Please close the rear end of the cover over our laser bench. The cover is a channel of 1.5 mm stainless 304, open at its ends, and the end plate becomes part of it.

Datum is the bench's top face at its rear end, in the middle of its width.

- The opening is 485 mm wide and 213.5 mm high from the bench's top. The cover's upper inside corners have a 1.5 mm radius.
- The laser's cable and two coolant hoses, 8 mm each, pass out here. They keep within 17 mm of a point 35 mm up and 102.5 mm to the right, seen from behind.
- For service the cover is lifted straight up with these lines still connected.
- Beyond the bench's end only 5 mm are free.

The laser's case, 150 mm wide and 100 mm high, stands 75 mm inside, behind the lines' exit, and fires away from this end. The plate carries nothing but itself. Cleanroom air, 40 machines a year.

This is a flat plate with one notch. I cut it by laser from the cover's own material, 1.5 mm stainless 304, so that both edges of the weld are equally thick. It is passivated and needs no paint that could shed in clean air.

The outline is 485 × 213.5 mm and fills the opening from the bench to the cover's top. Its corners are rounded to 2 mm, which clears the 1.5 mm radius inside the cover's bends. With no flanges it can lie level with the bench's end and leave the 5 mm behind it free.

A closed hole would trap the cable and hoses, and they'd have to be unplugged before the cover could come off. The notch is therefore open at the bottom. It is 44 mm wide and 57 mm high, centred 102.5 mm from the middle, and leaves the lines 5 mm at the sides and above. Its upper corners have a 20 mm radius. The laser's case is wider and higher than the notch and stands between it and the beam's exit. Stray light past the case is to be tested.

The model, in OpenSCAD:

```openscad
// Optics cover back. The origin is the middle of its inner face, 106.75 mm above the bench's top;
// seen from behind, x points right, y up and z out of the cover.

$fn = 96;

SHEET = 1.5;
PORTAL_TOP = 1340;
BENCH_X = [400, 885];
BENCH_T = 25;
OPTICS_COVER_H = 215;
UMBILICAL_AT = [745, 1400];
UMBILICAL_NOTCH = 44;

function mid(span) = (span[0] + span[1]) / 2;
function extent(span) = abs(span[1] - span[0]);

height = OPTICS_COVER_H - SHEET;
notch = UMBILICAL_AT[1] - PORTAL_TOP - BENCH_T + UMBILICAL_NOTCH / 2;

// A centred rectangle with round corners.
module rounded_rectangle(size, r) {
    offset(r = r)
        square([size[0] - 2 * r, size[1] - 2 * r], center = true);
}

linear_extrude(height = SHEET)
    difference() {
        rounded_rectangle([extent(BENCH_X), height], 2);

        // for the laser's cable and hoses
        translate([UMBILICAL_AT[0] - mid(BENCH_X), -height / 2])
            rounded_rectangle([UMBILICAL_NOTCH, 2 * notch], 20);
    }
```
